A solvent bottle's cap has a threaded collar that turns and a core that stands still. This part is the core: it holds two tube fittings, seals the bottle and lets air in. Heights are from the bottle's rim.

Requirements:
- Collar: its ceiling presses down at +5 mm. The top wall is 2.2 mm thick with a 25.1 mm opening. The part enters from below past thread crests of 35.2 mm, then must hold the collar captive but free to turn.
- Bottle bore from 25 mm. A 27 × 2.5 mm O-ring seals on the rim at about 31 mm diameter, squeezed 15 to 25%; it may swell and must not drop off.
- Two 1/4-28 UNF flat-bottom ports, floor 6.4 to 8.5 mm deep. Nuts have 9.6 mm heads and stop 2.7 mm above the floor; ferrules are 5.15 mm across and press on the floor with up to 233 N. Tubes of 3.18 mm pass through.
- Air inlet for 10 mL/min.
- Contact with water, alcohols and acetonitrile; no additives may leach. 4 to 40 °C.
- 10,000 a year.

Solvent contact without additives points to PTFE. It cannot be injection moulded, so the part is turned from rod, then drilled and tapped on a mill.

A 34.6 mm flange passes the collar's crests and takes its push. Above it, a 24.7 mm journal runs in the opening, and a rounded 25.7 mm bead snaps through with 0.3 mm of overlap a side.

The O-ring groove is 2 mm deep, for 20% squeeze. Its inner wall leans under a 28.8 mm lip that retains the ring, and it is open outward for swelling.

The ports are 8.5 mm deep and 13.2 mm apart, which leaves 3.6 mm between nut heads. The thread stops at 7.1 mm to give the tap room. A 24.5 mm spigot reaches 6 mm into the bottle and makes the port floors 7.35 mm thick; without it they would be 1.35 mm.

Air enters through a 1 mm hole on the axis, opened to 2 mm from below to shorten the fine drilling.

CAD program (FreeCAD, mm):

```python
"""Insert."""

import math

import FreeCAD as App
import Part
from FreeCAD import Vector

COLLAR_H = 29.2
TOP_WALL = 2.2
BEAD_D, BEAD_R, INSERT_PROUD = 25.7, 1.1, 2.5
JOURNAL_D, END_PLAY = 24.7, 0.15
FLANGE_D, FLANGE_H, FLANGE_EDGE = 34.6, 5, 0.3  # passes the 35.2 crests of the collar's thread
SPIGOT_D, SPIGOT_H, SPIGOT_LEAD = 24.5, 6, 0.8  # backs the ports' floors and enters a 38-430 neck, bore 25 or more
PORT_SPACING = 13.2
PORT_D = 6.35
PORT_DEPTH, PORT_DRILL, PORT_LEAD = 8.5, 5.4, 0.2  # the deepest standard port
PORT_THREAD = 7.1  # the tap stops 1.5 pitches above the floor, so a plug needs a plain nose 3 long
TUBE_HOLE, TUBE_LEAD = 3.3, 0.2  # for 1/8 inch tube
VENT_D = 1  # on the axis
RELIEF_D, RELIEF_DEPTH, DRILL_POINT = 2, 9, 118  # keeps drops from plugging the vent
LIP_D, GROOVE_DEPTH, GROOVE_ANGLE, GROOVE_R = 28.8, 2, 30, 0.4


def slope(degrees):
    return math.tan(math.radians(degrees))


CEILING = COLLAR_H - TOP_WALL
SEAL_Z = CEILING - END_PLAY - FLANGE_H
INSERT_H = COLLAR_H + INSERT_PROUD - SEAL_Z
ROOT_D = LIP_D - 2 * GROOVE_DEPTH * slope(GROOVE_ANGLE)
RELIEF_POINT = RELIEF_D / 2 / slope(DRILL_POINT / 2)
PORTS = [(-PORT_SPACING / 2, 0), (PORT_SPACING / 2, 0)]

spigot_r, flange_r, journal_r = SPIGOT_D / 2, FLANGE_D / 2, JOURNAL_D / 2


def polyline(*points):
    return Part.makePolygon([Vector(x, 0, z) for x, z in points]).Edges


def arc(*points):
    return Part.Arc(*[Vector(x, 0, z) for x, z in points]).toShape()


# O-ring groove, with a round at its root
half = (90 - GROOVE_ANGLE) / 2
tangent = GROOVE_R / slope(half)
wall_end = (ROOT_D / 2 + tangent * math.sin(math.radians(GROOVE_ANGLE)),
            GROOVE_DEPTH - tangent * math.cos(math.radians(GROOVE_ANGLE)))
root_mid = (ROOT_D / 2 + tangent - GROOVE_R * math.cos(math.radians(half)),
            GROOVE_DEPTH - GROOVE_R + GROOVE_R * math.sin(math.radians(half)))
floor_start = (ROOT_D / 2 + tangent, GROOVE_DEPTH)

# Spigot, flange, journal, and the round bead that keeps the collar captive
bead_x, bead_z = BEAD_D / 2 - BEAD_R, INSERT_H - BEAD_R
bead_start = (journal_r, bead_z - math.sqrt(BEAD_R**2 - (journal_r - bead_x)**2))
bead_end = (bead_x, INSERT_H)
profile = Part.Wire(
    polyline((0, -SPIGOT_H), (spigot_r - SPIGOT_LEAD, -SPIGOT_H), (spigot_r, SPIGOT_LEAD - SPIGOT_H), (spigot_r, 0),
             (LIP_D / 2, 0), wall_end)
    + [arc(wall_end, root_mid, floor_start)]
    + polyline(floor_start, (flange_r, GROOVE_DEPTH), (flange_r, FLANGE_H - FLANGE_EDGE),
               (flange_r - FLANGE_EDGE, FLANGE_H), (journal_r, FLANGE_H), bead_start)
    + [arc(bead_start, (BEAD_D / 2, bead_z), bead_end)]
    + polyline(bead_end, (0, INSERT_H), (0, -SPIGOT_H))
)
body = Part.Face(profile).revolve(Vector(0, 0, 0), Vector(0, 0, 1), 360)

# Flat-bottom ports, tube holes and the vent
port_floor = INSERT_H - PORT_DEPTH
cuts = [Part.makeCylinder(VENT_D / 2, SPIGOT_H + INSERT_H, Vector(0, 0, -SPIGOT_H))]
for x, y in PORTS:
    cuts += [
        Part.makeCylinder(PORT_D / 2, PORT_THREAD, Vector(x, y, INSERT_H - PORT_THREAD)),
        Part.makeCone(PORT_D / 2, PORT_D / 2 + PORT_LEAD, PORT_LEAD, Vector(x, y, INSERT_H - PORT_LEAD)),
        Part.makeCylinder(PORT_DRILL / 2, PORT_DEPTH, Vector(x, y, port_floor)),
        Part.makeCylinder(TUBE_HOLE / 2, SPIGOT_H + port_floor, Vector(x, y, -SPIGOT_H)),
        Part.makeCone(TUBE_HOLE / 2, TUBE_HOLE / 2 + TUBE_LEAD, TUBE_LEAD, Vector(x, y, port_floor - TUBE_LEAD)),
    ]

# Relief under the vent
cuts += [
    Part.makeCylinder(RELIEF_D / 2, RELIEF_DEPTH, Vector(0, 0, -SPIGOT_H)),
    Part.makeCone(RELIEF_D / 2, 0, RELIEF_POINT, Vector(0, 0, RELIEF_DEPTH - SPIGOT_H)),
]
for tool in cuts:
    body = body.cut(tool)

result = body.removeSplitter()
Part.show(result)
```
